Needed: the cover of a drive's 104 mm electronics drum on a rover that works in abrasive dust. It also brings in the cables. Heights z are measured from the motor housing's end face, below.

- The drum's last ring ends at z = 43, with bore 86 and outside 104.
- Twelve M3 cap screws on a 96 circle, first at 0°, clamp the whole stack through this part. Their heads, 5.5 × 3, must not stand out.
- Two M12 × 1.5 cable glands at radius 31, at +30° and −30°. Their threads are 6 long; their nuts are 15 across flats and 2.8 thick.
- In the centre goes either a blind grommet or a pressed bush, both made for a 20 mm hole in a 3 mm panel.
- The tallest plug on the board below reaches z = 39.6.
- 24 a year.

The central fittings set a 3 mm web, but the screw heads need more depth than that. So the lid is 5 mm thick at its rim and 3 mm inside. The counterbores sink the heads fully and leave 2 mm under them.

The recess below the web is 80 mm across. A gland's nut measures 17.3 over its corners, and at radius 31 it reaches 39.7, just inside. With 6 mm of thread through 3 mm of web, the nut gets its full 2.8 mm and stays above the plugs.

A 2 mm spigot of 85.96 centres the lid in the ring and gives dust a corner to pass. I turn it from 6061 bar, then drill the screw and gland holes on the mill. Anodising protects the outside.

The part in FreeCAD (millimetres):

```python
"""Drum lid."""

import math
import FreeCAD as App
import Part
from FreeCAD import Vector

EDGE = 0.5  # lead-in chamfer
PILOT_PLAY = 0.04
CLEAR = {3: 3.4, 4: 4.5, 5: 5.5, 6: 6.6, 8: 9.0}
COUNTERBORE = {3: 6.0, 4: 8.0, 5: 9.5, 6: 11.0, 8: 14.0}
DRUM_D, TIE_PCD, TIES = 104, 96, 12
BOARD_RING_TOP = 43
LID_TOP = 48
RING_BORE = 86
SPIGOT = 2
RING_PILOT = RING_BORE - PILOT_PLAY
LID_T = 3
LID_HOLE = 20
ENTRY_HOLE = 12.3
ENTRY_R = 31
ENTRY_ANGLE = 30


def polar(r, angle):
    return r * math.cos(math.radians(angle)), r * math.sin(math.radians(angle))


def circle(pcd, count, start=0):
    return [polar(pcd / 2, start + 360 * k / count) for k in range(count)]


def above(z, points=((0, 0),)):
    """Places on a face that looks toward +z."""
    return [Vector(x, y, z) for x, y in points]


def drill(shape, places, d, depth):
    return shape.cut([Part.makeCylinder(d / 2, depth, p - Vector(0, 0, depth)) for p in places])


def counterbore(shape, places, size, sink, depth):
    shape = drill(shape, places, COUNTERBORE[size], sink)
    return drill(shape, places, CLEAR[size], depth)


TIE_HOLES = circle(TIE_PCD, TIES)
ENTRIES = [polar(ENTRY_R, -ENTRY_ANGLE), polar(ENTRY_R, ENTRY_ANGLE)]  # power, CAN

low = BOARD_RING_TOP - SPIGOT
under = LID_TOP - LID_T
pilot_r = RING_PILOT / 2
drum_r = DRUM_D / 2
hole_r = LID_HOLE / 2
inner_r = RING_BORE / 2 - LID_T

# Half section of the lid, with its edges broken: radius, z
section = [
    (pilot_r - EDGE, low),
    (pilot_r, low + EDGE),
    (pilot_r, BOARD_RING_TOP),
    (drum_r - EDGE, BOARD_RING_TOP),
    (drum_r, BOARD_RING_TOP + EDGE),
    (drum_r, LID_TOP - EDGE),
    (drum_r - EDGE, LID_TOP),
    (hole_r + EDGE, LID_TOP),
    (hole_r, LID_TOP - EDGE),
    (hole_r, under + EDGE),
    (hole_r + EDGE, under),
    (inner_r, under),
    (inner_r, low + EDGE),
    (inner_r + EDGE, low),
]
profile = Part.Face(Part.makePolygon([Vector(r, 0, z) for r, z in section + section[:1]]))

lid = profile.revolve(Vector(0, 0, 0), Vector(0, 0, 1), 360)
lid = counterbore(lid, above(LID_TOP, TIE_HOLES), 3, LID_T, LID_TOP - BOARD_RING_TOP)
lid = drill(lid, above(LID_TOP, ENTRIES), ENTRY_HOLE, LID_T)

result = lid
Part.show(result)
```
